A robot's whole forearm turns on this spindle. Put z = 0 at the elbow's axis, with z positive to the rear.

- Forearm, bolted on at z = −140: spigot 130 mm, 6 high; sixteen M12 screws on a 198 circle; 8 mm pin on 160.
- Two 32024 taper roller bearings, 120 × 180 × 38, at −96 to −58 and 160 to 198, outer rings' backs facing each other.
- Lip seal for 150 mm at −115 to −100. The housing's nose ends at −115.
- Gear wheel behind a 2 mm shim on the rear bearing: recess 116 mm, floor at z = 204; eleven M12 screws and a 12 mm pin, equally spaced on a 95 circle.
- Inside, a 41 mm drive shaft passes through. Its 68 mm bearing floats at 179 to 194, with a 68 mm seal at 196 to 204.
- Gauge for the forearm's zero position: a reamed 8 mm hole, 12 deep, in the flange's rim at z = −129, opposite the forearm's 8 mm pin.

Bending at the front bearing is 7.7 kNm, and peak torque 4.2 kNm. The rear runs in oil. 150 a year.

The front end must be 230 mm wide for the forearm's screws, while most of the length is near 120. Turned from bar, most of the steel would become chips. I have it cast in 42CrMo4 round a core and turned all over.

At the front bearing the section is 120 outside and 60 inside: 7.7 kNm over 159,000 mm³ is 48 MPa. It reverses as the forearm turns, so the shoulder there has a ground fillet of R1.5, which the bearing's own corner clears.

Only the two 120.02 mm seats and the seal's land are ground. Between the seats the body is 118, so the front inner ring slides over it. The 150 mm shoulder also serves as the seal's land. The flange is 22 thick, tapped right through, and clears the nose by 3 mm.

The rear tip stands at 204, on the floor of the wheel's recess, so the wheel stops there as it is screwed on, and the shim, picked by thickness, sets the bearings' preload. The M12 holes there keep 4.5 mm of wall outside and 7.5 inside.

The model, in CadQuery:

```python
"""Spindle."""

import math
import cadquery as cq

TIGHT = 0.02
PLAY = 0.04  # clearance of a pilot, taken off the spigot
SHOULDER_FILLET = 1.5
SHIM = 2  # shim rings are picked for the preload of tapered bearings and the mesh of mitre gears
PITCH = {12: 1.75}
TAP_DRILL = {12: 10.2}
DOWEL, SMALL_DOWEL = (12, 30), (8, 20)  # ISO 2338: diameter, length
GAUGE_D, GAUGE_DEPTH = 8, 12  # each axis has a reamed hole on either side of its joint; a two-pin gauge enters both only with the arm upright and the forearm level and straight

BEARING_BORE, BEARING_WIDTH = 120, 38  # taper roller bearing 32024
TUBE_BEARING_D, TUBE_BEARING_WIDTH = 68, 15  # ball bearing 6008-2RS
FRONT_SEAT_Y, REAR_SEAT_Y = -58, 160  # the housing's shoulders, where the backs of the outer rings rest
SPINDLE_FACE = -140
SPINDLE_FLANGE = 22
FOREARM_FLANGE_D = 230
FOREARM_BOLT, FOREARM_PCD = 12, 198
SPINDLE_END = REAR_SEAT_Y + BEARING_WIDTH
WHEEL_BOLT, WHEEL_BOLT_LENGTH, WHEEL_GRIP, WHEEL_PCD = 12, 40, 18, 95
SPINDLE_DOWEL_PCD = 160
TUBE_SEAL_WIDTH = 8
WHEEL_PILOT_D, WHEEL_PILOT = 116, 4
SPINDLE_STEP = SPINDLE_END + SHIM - 0.3
SPINDLE_TIP = SPINDLE_END + SHIM + WHEEL_PILOT
TUBE_BEARING_Y = SPINDLE_TIP - TUBE_SEAL_WIDTH - 2 - TUBE_BEARING_WIDTH  # its outer ring floats
CHAMFER = 1


def blind_hole(d, depth, over=0):
    """A drill's shape, pointing down from the origin; over: metal above the mouth."""
    return (
        cq.Workplane("XZ")
        .polyline([(0, over), (d / 2, over), (d / 2, -depth), (0, -depth - 0.6 * d / 2)])
        .close()
        .revolve(360, (0, 0, 0), (0, 1, 0))
    )


def make_spindle():
    c = CHAMFER
    flange_r, flange_top = FOREARM_FLANGE_D / 2, SPINDLE_FACE + SPINDLE_FLANGE
    shoulder = FRONT_SEAT_Y - BEARING_WIDTH
    seat_r, waist_r = (BEARING_BORE + TIGHT) / 2, (BEARING_BORE - 2) / 2
    pilot_r = (WHEEL_PILOT_D - PLAY) / 2
    tube_r, tube_seat = TUBE_BEARING_D / 2, TUBE_BEARING_Y - 1
    recess_top = SPINDLE_FACE + 7

    outside = [
        (flange_r - c, SPINDLE_FACE),
        (flange_r, SPINDLE_FACE + c),
        (flange_r, flange_top - c),
        (flange_r - c, flange_top),
        (75, flange_top),
        (75, shoulder - c),
        (75 - c, shoulder),
        (seat_r, shoulder),
        (seat_r, FRONT_SEAT_Y - c),
        (seat_r - c, FRONT_SEAT_Y),
        (waist_r, FRONT_SEAT_Y),
        (waist_r, REAR_SEAT_Y),
        (seat_r - c, REAR_SEAT_Y),
        (seat_r, REAR_SEAT_Y + c),
        (seat_r, SPINDLE_STEP - c),
        (seat_r - c, SPINDLE_STEP),
        (pilot_r, SPINDLE_STEP),
        (pilot_r, SPINDLE_TIP - c),
        (pilot_r - c, SPINDLE_TIP),
    ]
    inside = [
        (tube_r + c, SPINDLE_TIP),
        (tube_r, SPINDLE_TIP - c),
        (tube_r, tube_seat),
        (30 + c, tube_seat),
        (30, tube_seat - c),
        (30, recess_top + c),
        (30 + c, recess_top),
        (65, recess_top),
        (65, SPINDLE_FACE + c),
        (65 + c, SPINDLE_FACE),
    ]
    spindle = (
        cq.Workplane("XZ")
        .polyline(outside + inside)
        .close()
        .revolve(360, (0, 0, 0), (0, 1, 0))
        .edges("%CIRCLE")
        .filter(lambda e: abs(e.radius() - seat_r) < 1e-3 and abs(e.Center().z - shoulder) < 1e-3)
        .fillet(SHOULDER_FILLET)
    )

    # forearm
    spindle = (
        spindle.copyWorkplane(cq.Workplane("XY", origin=(0, 0, SPINDLE_FACE)))
        .polarArray(FOREARM_PCD / 2, 11.25, 360, 16)
        .circle(FOREARM_BOLT / 2)
        .cutBlind(SPINDLE_FLANGE)
    )
    small_dowel = blind_hole(SMALL_DOWEL[0], SMALL_DOWEL[1] / 2 + 3)
    spindle = spindle.cut(
        small_dowel.rotate((0, 0, 0), (1, 0, 0), 180).translate((SPINDLE_DOWEL_PCD / 2, 0, SPINDLE_FACE))
    )

    # wheel: eleven screws, with a dowel in the twelfth place
    thread = math.ceil(WHEEL_BOLT_LENGTH - WHEEL_GRIP + 2 * PITCH[WHEEL_BOLT])
    tap_hole = blind_hole(TAP_DRILL[WHEEL_BOLT], math.ceil(thread + 2.5 * PITCH[WHEEL_BOLT])).val()
    wheel_face = cq.Workplane("XY", origin=(0, 0, SPINDLE_TIP))
    spindle = spindle.cut(
        wheel_face.polarArray(WHEEL_PCD / 2, 30, 300, 11).eachpoint(lambda loc: tap_hole.moved(loc), True)
    )
    spindle = (
        spindle.copyWorkplane(wheel_face)
        .polarArray(WHEEL_PCD / 2, 30, 300, 11)
        .circle(WHEEL_BOLT / 2)
        .cutBlind(-thread)
    )
    dowel = blind_hole(DOWEL[0], DOWEL[1] / 2 + 3)
    spindle = spindle.cut(dowel.translate((WHEEL_PCD / 2, 0, SPINDLE_TIP)))

    # gauge
    gauge = blind_hole(GAUGE_D, GAUGE_DEPTH, over=2)
    return spindle.cut(
        gauge.rotate((0, 0, 0), (0, 1, 0), -90).translate((-flange_r, 0, SPINDLE_FACE + SPINDLE_FLANGE / 2))
    )


result = make_spindle()
```
